Please design the insulating body of an RJ45 jack in a pluggable module. Coordinates in mm: x rearward from the head's back, y from mid-plane, z from the head's underside.

It sits in a metal wrap 13.3 wide inside, z 1.75…13.45, with its face at x −13.5. The plug's room follows IEC 60603-7: 11.9 × 6.8, floor z 4.2, clip slot 6.3 wide to z 12.6, neck 4.06, catch 2.4 behind the face. Eight contacts at 1.02 pitch, 0.5 wide with 0.66 barbs and 0.76 shoulders, go in from the front. They lie on z 2.4 and turn up at x −3.7; their free ends fold back at x −11 and spring up against the body at z 6.45, near x −4.8. A board 11 wide and 1.0 thick starts at x −2.9, underside z 4.95. Grounding tongues 2 high enter both sides at z 6.5. The base's walls, inner faces y ±5.7, have notches behind x −1.6, above z 8.6. They must take a 50 N cable pull. Flame rating V0; only the contacts' feet get soldered. 300,000 yearly.

Since only the contacts' feet see solder, flame-retardant PA6 will do, injection moulded. The plug's room and the comb are cored from the front with 0.5° of draft, so the room is 12.0 × 6.9 mm at the mouth. The side walls there are 0.62 mm.

Eight grooves 0.56 mm wide grip the contacts' 0.66 barbs, and ribs at x −7.2 stop their shoulders.

The clip catches behind two shoulders beside the neck, each 1.12 × 0.82 mm: 50 N over both is 27 MPa. From there the pull runs into two cheeks, 1.35 mm thick, that reach back past the comb. A lug on each hooks into the base's notch with 25 N, which bends and stretches the cheek to about 24 MPa. The same cheeks have 1.1 mm slots for the board's front corners, so board and contacts stay aligned for soldering. Openings in the sides let the grounding tongues through.

The model, in CadQuery:

```python
"""Jack."""

from math import radians, sqrt, tan
import cadquery as cq

UNDER = 2.7
CARD_T = 1
CARD_Z = UNDER + 2.25
HEAD_W = 13.8
HEAD_H = 13.7
PLAY = 0.1
JACK_FACE, JACK_BACK, JACK_W, JACK_Z0, JACK_Z1 = -13.5, -4.1, 13.24, 1.77, 13.42
PLUG_W, PLUG_H, PLUG_Z, PLUG_DEPTH = 12, 6.9, 4.2, 8.45
CLIP_W, CLIP_NECK, CLIP_Z, CATCH = 6.3, 4.06, PLUG_Z + 8.4, 2.4
PITCH, GROOVE_W, GROOVE_Z, RIB_X, RIB_H, COMB_Z, NOSE_Z, SHELF_END = 1.02, 0.56, 2.4, -7.2, 0.5, 6.45, 8, -2.7
LUG_X, LUG_Y, LUG_Z = (-1.55, -0.03), (4.2, 5.55, 6.4), (8.7, 10.9)  # hooks that pass a pull on the cable to the base
DRAFT = 0.5
CONTACTS = [(n - 3.5) * PITCH for n in range(8)]  # pins 1 to 8
TONGUE_Z = 6.5
TONGUE_W = 2
BOARD_X = -2.9


def block(x0, x1, y0, y1, z0, z1):
    """A box by its faces."""
    return cq.Workplane("XY", origin=((x0 + x1) / 2, (y0 + y1) / 2, (z0 + z1) / 2)).box(
        abs(x1 - x0), abs(y1 - y0), abs(z1 - z0)
    )


def drafted(x0, x1, y0, y1, z0, z1, draft=DRAFT):
    """A box by its section at x0, which narrows by the draft on its way to x1."""
    w, h = abs(y1 - y0), abs(z1 - z0)
    slim = 2 * abs(x1 - x0) * tan(radians(draft))
    return (
        cq.Workplane("YZ", origin=(x0, (y0 + y1) / 2, (z0 + z1) / 2))
        .rect(w, h)
        .workplane(offset=x1 - x0)
        .rect(w - slim, h - slim)
        .loft()
    )


def outline(w, h, c):
    """The corners of a centred rectangle with chamfers c."""
    u, v = w / 2, h / 2
    return [
        (-u + c, -v), (u - c, -v), (u, -v + c), (u, v - c),
        (u - c, v), (-u + c, v), (-u, v - c), (-u, -v + c),
    ]


def plug_room():
    """What the front core of the jack's mould leaves free."""
    end = JACK_FACE + PLUG_DEPTH
    room = drafted(JACK_FACE, end, -PLUG_W / 2, PLUG_W / 2, PLUG_Z, PLUG_Z + PLUG_H)
    room = room.union(drafted(JACK_FACE, end, -CLIP_W / 2 - 0.05, CLIP_W / 2 + 0.05, PLUG_Z + 1, CLIP_Z))
    # trough of the contacts; their shoulders stop on the ribs at its end
    room = room.union(drafted(JACK_FACE, end, -LUG_Y[0], LUG_Y[0], GROOVE_Z + RIB_H, PLUG_Z + 1))
    trough_z = GROOVE_Z - (JACK_BACK - JACK_FACE) * tan(radians(DRAFT))
    room = room.union(drafted(JACK_FACE, RIB_X, -LUG_Y[0], LUG_Y[0], trough_z, PLUG_Z + 1))
    room = room.union(block(JACK_FACE, JACK_FACE + CATCH, -CLIP_NECK / 2, CLIP_NECK / 2, PLUG_Z + 1, HEAD_H))
    for y in CONTACTS:
        room = room.union(
            drafted(JACK_BACK, JACK_FACE, y - GROOVE_W / 2, y + GROOVE_W / 2, GROOVE_Z, COMB_Z, -DRAFT)
        )
    return room


half = JACK_W / 2
height = JACK_Z1 - JACK_Z0
lean = (SHELF_END - JACK_FACE) * tan(radians(DRAFT))
jack = (
    cq.Workplane("YZ", origin=(JACK_FACE, 0, (JACK_Z0 + JACK_Z1) / 2))
    .polyline(outline(JACK_W, height, 0.25))
    .close()
    .workplane(offset=SHELF_END - JACK_FACE)
    .polyline(outline(JACK_W - 2 * lean, height - 2 * lean, 0.25 - (2 - sqrt(2)) * lean))
    .close()
    .loft()
)
# Behind the comb only a shelf runs on, under the tails of the contacts
jack = jack.cut(
    block(JACK_BACK, 0, -half, half, 0, HEAD_H).cut(block(JACK_BACK, 0, -LUG_Y[1], LUG_Y[1], 0, GROOVE_Z))
)
jack = jack.cut(plug_room())
# From the back: room for the plug's clip and nose, cored corners, slots for the shield's tongues
clip_x = JACK_FACE + CATCH
jack = jack.cut(drafted(clip_x, clip_x + PLUG_DEPTH, -CLIP_W / 2, CLIP_W / 2, CLIP_Z - 0.2, HEAD_H, -DRAFT))
jack = jack.cut(block(JACK_FACE + PLUG_DEPTH, JACK_BACK, -CLIP_W / 2, CLIP_W / 2, NOSE_Z, HEAD_H))
core_x = JACK_FACE + 1.5
for way in (1, -1):
    jack = jack.cut(
        drafted(
            core_x, core_x + PLUG_DEPTH,
            way * (CLIP_W / 2 + 1), way * (half - 1),
            PLUG_Z + PLUG_H + 1, HEAD_H,
            -DRAFT,
        )
    )
    jack = jack.cut(
        drafted(
            core_x, core_x + PLUG_DEPTH,
            way * (PLUG_W / 2 - 0.15), way * HEAD_W / 2,
            TONGUE_Z - TONGUE_W / 2 - 0.3, TONGUE_Z + TONGUE_W / 2 + 0.3,
            -DRAFT,
        )
    )
# Two cheeks hold the board's front corners in their slots, and hook into the base's walls with their lugs
for way in (1, -1):
    cheek = (
        cq.Workplane("XZ", origin=(0, way * (LUG_Y[0] + LUG_Y[1]) / 2, 0))
        .polyline([
            (JACK_BACK, GROOVE_Z),
            (SHELF_END, GROOVE_Z),
            (SHELF_END, CARD_Z - 0.9),
            (LUG_X[0], CARD_Z - 0.9),
            (LUG_X[0], CARD_Z),
            (BOARD_X, CARD_Z),
            (BOARD_X, CARD_Z + CARD_T + PLAY),
            (LUG_X[1], CARD_Z + CARD_T + PLAY),
            (LUG_X[1], LUG_Z[1]),
            (JACK_BACK, LUG_Z[1]),
        ])
        .close()
        .extrude((LUG_Y[1] - LUG_Y[0]) / 2, both=True)
    )
    jack = jack.union(cheek)
    jack = jack.union(block(*LUG_X, way * LUG_Y[1], way * LUG_Y[2], *LUG_Z))

result = jack
```
